- Motor half of a jaw coupling on a machine's feed axis: 15 N m peak in both directions, 4,700 rpm.
- Datum: the shaft's shoulder, z = 0, shaft end toward +z.
- Shaft: 19 k6, 40 mm long, with a 6 x 6 x 32 key from z = 4 to 36. The key's top is 12 mm from the axis.
- Screws: ISO 4762 M6 x 20 to clamp, ISO 4026 M6 x 12 on the key. The balance counts on these lengths.
- Spider: six elastomer legs, 52 mm outside and 27 mm inside, for three claws 37 degrees wide and 11 mm long.
- Claw tips at z = 52. The position must hold without a shoulder to stop against.
- It turns in a 70 mm bore and must pass through it.
- Residual unbalance as fitted, key included: under 3 g mm.
- Oil mist; 5,000 a year.

Reversing torque loosens a hub that has a key alone, so this one also clamps. A 1.5 mm slit and an M6 screw close the bore on the shaft. With about 9 kN of screw force and friction of 0.15, the grip is roughly 0.15 x 9,000 x 0.019 = 26 N m, above the 15 N m peak. The key stands behind it, and a set screw presses on the key.

The hub is turned from C45 bar, 52 mm across to match the spider. The body is 26 mm long, from z = 15 to 41, and covers the shaft's end. The claws are milled and their flanks chamfered by 0.8 mm, to lead into the spider. Each pushes with about 250 N, some 2 MPa on its leg.

The slit runs between two claws and leaves them whole. Slit, screw and keyway upset the balance, so two axial holes, 5.6 and 6.9 mm, restore it in every hub alike. The finish is blackened.

The model, in build123d:

```python
"""Coupling hub. Three-claw hub with its slit along +x.

z = 0 is the hub's rear face, which sits 15 mm from the shaft's shoulder; the claws point to +z.
"""

import math
from build123d import *

HUB_D = 52
HUB_L = 26
CLAW_L = 11
CLAW_BORE = 27
CLAW_ANGLE = 37
HUB_SLIT, CLAMP_AT, CLAMP_SEAT, CLAMP_CBORE, CLAMP_HOLE, CLAMP_THREAD = 1.5, 17.5, 9, 11, 6.6, 6
KEY_ANGLE = 120
CLAW_LEAD = 0.8  # the claws take the machine's six-leg elastomer spider, 52 x 27
BALANCE_R, BALANCE_HOLES = 19, ((5.6, 150), (6.9, 225))  # diameter, angle: with screws and key in place, under 3 g mm is left
SHAFT_D = 19
KEY_B = 6
KEY_HUB_DEPTH = 2.8
BOTTOM = (Align.CENTER, Align.CENTER, Align.MIN)
TOP = (Align.CENTER, Align.CENTER, Align.MAX)


def polar(radius, angle):
    return radius * math.cos(math.radians(angle)), radius * math.sin(math.radians(angle))


def outline(points, plane=Plane.XZ):
    """A closed sketch through (u, v) or (u, v, corner radius); on the XZ plane it is a half section to revolve."""
    with BuildSketch(plane) as sketch:
        with BuildLine():
            Polyline(*[p[:2] for p in points], close=True)
        make_face()
        for u, v, radius in (p for p in points if len(p) == 3):
            fillet(sketch.vertices().sort_by_distance((u, v, 0))[0], radius)
    return sketch.sketch


CLAW_ANGLES = (60, 180, 300)
CLAMP_PLANE = Plane((CLAMP_AT, CLAMP_SEAT, HUB_L / 2), x_dir=(1, 0, 0), z_dir=(0, 1, 0))
SET_SCREW_PLANE = Plane((0, 0, HUB_L / 2), x_dir=(0, 0, 1), z_dir=(*polar(1, KEY_ANGLE), 0))
HUB_BORE, HUB_KEYWAY = SHAFT_D + 0.02, KEY_B + 0.02

r, bore, top = HUB_D / 2, HUB_BORE / 2, HUB_L + CLAW_L
with BuildPart() as hub:
    revolve(outline([(bore, 0.5), (bore + 0.5, 0), (r - 0.5, 0), (r, 0.5), (r, top - 0.5), (r - 0.5, top), (CLAW_BORE / 2, top),
                     (CLAW_BORE / 2, HUB_L), (bore, HUB_L)]), Axis.Z)
    for angle in CLAW_ANGLES:
        gap = [(0, 0), *(polar(HUB_D, angle + a) for a in (CLAW_ANGLE / 2, 60, 120 - CLAW_ANGLE / 2))]
        extrude(outline(gap, Plane.XY.offset(HUB_L)), amount=CLAW_L, dir=(0, 0, 1), mode=Mode.SUBTRACT)
        for side in (1, -1):  # lead-in along each flank
            with Locations(Rotation(0, 0, angle + side * CLAW_ANGLE / 2) * Pos(0, 0, top) * Rotation(45, 0, 0)):
                Box(r, CLAW_LEAD * math.sqrt(2), CLAW_LEAD * math.sqrt(2), align=(Align.MIN, Align.CENTER, Align.CENTER), mode=Mode.SUBTRACT)
    for diameter, angle in BALANCE_HOLES:
        with Locations(polar(BALANCE_R, angle)):
            Cylinder(diameter / 2, HUB_L, align=BOTTOM, mode=Mode.SUBTRACT)
    with Locations(Rotation(0, 0, KEY_ANGLE)):
        Box(bore + KEY_HUB_DEPTH, HUB_KEYWAY, HUB_L, align=(Align.MIN, Align.CENTER, Align.MIN), mode=Mode.SUBTRACT)
    Box(r, HUB_SLIT, HUB_L, align=(Align.MIN, Align.CENTER, Align.MIN), mode=Mode.SUBTRACT)
    with Locations(CLAMP_PLANE):
        Cylinder(CLAMP_CBORE / 2, r, align=BOTTOM, mode=Mode.SUBTRACT)
        Cylinder(CLAMP_HOLE / 2, CLAMP_SEAT, align=TOP, mode=Mode.SUBTRACT)
        Cylinder(CLAMP_THREAD / 2, HUB_D, align=TOP, mode=Mode.SUBTRACT)
    with Locations(SET_SCREW_PLANE):
        Cylinder(CLAMP_THREAD / 2, r, align=BOTTOM, mode=Mode.SUBTRACT)

result = hub.part
```
